- Buffer on the end of a toy gripper's jaw. The gripper's closing travel ends when two of them meet.
- It sits on the jaw's flat end face, about 7.1 mm wide and 14.5 mm high.
- With the gripper shut, that face is 2 mm from the plane where the tips meet.
- Pressed with about 6 N when the gripper shuts on nothing; it may also touch a thin drink can.
- Fitted by a child, with no tools and no glue pot.
- 100,000 a year.

The gap to the middle plane sets the thickness: 2 mm, so that the two pads just touch when the jaws reach their end. Foam takes up the knock and any small error between left and right, which a hard stop wouldn't.

The outline is 6.5 × 12 mm, inside the jaw's end face all round, so no edge hangs over and peels. At 6 N on 78 mm² the pressure is 0.08 MPa. Whether the foam takes a set after long use is to be tested.

The pad is die-cut from self-adhesive sheet. Its corners are rounded to 0.6 mm. It has no left or right, so either pad fits either jaw. Its long side must run along the face's height: laid across, the pad would hang over by more than 2 mm at each end, which the child can see before pressing it down.

The model, in OpenSCAD:

```openscad
// Tip pad.

$fn = 96;

PAD_T = 2;
PAD_W = 12;
TIP_PAD_L = 6.5;

module oblong(x0, x1, y0, y1, r = 0) {
    offset(r = r)
        translate([min(x0, x1) + r, min(y0, y1) + r])
            square([abs(x1 - x0) - 2 * r, abs(y1 - y0) - 2 * r]);
}

module tip_pad() {
    linear_extrude(height = PAD_T)
        oblong(-TIP_PAD_L / 2, TIP_PAD_L / 2, -PAD_W / 2, PAD_W / 2, 0.6);
}

tip_pad();
```
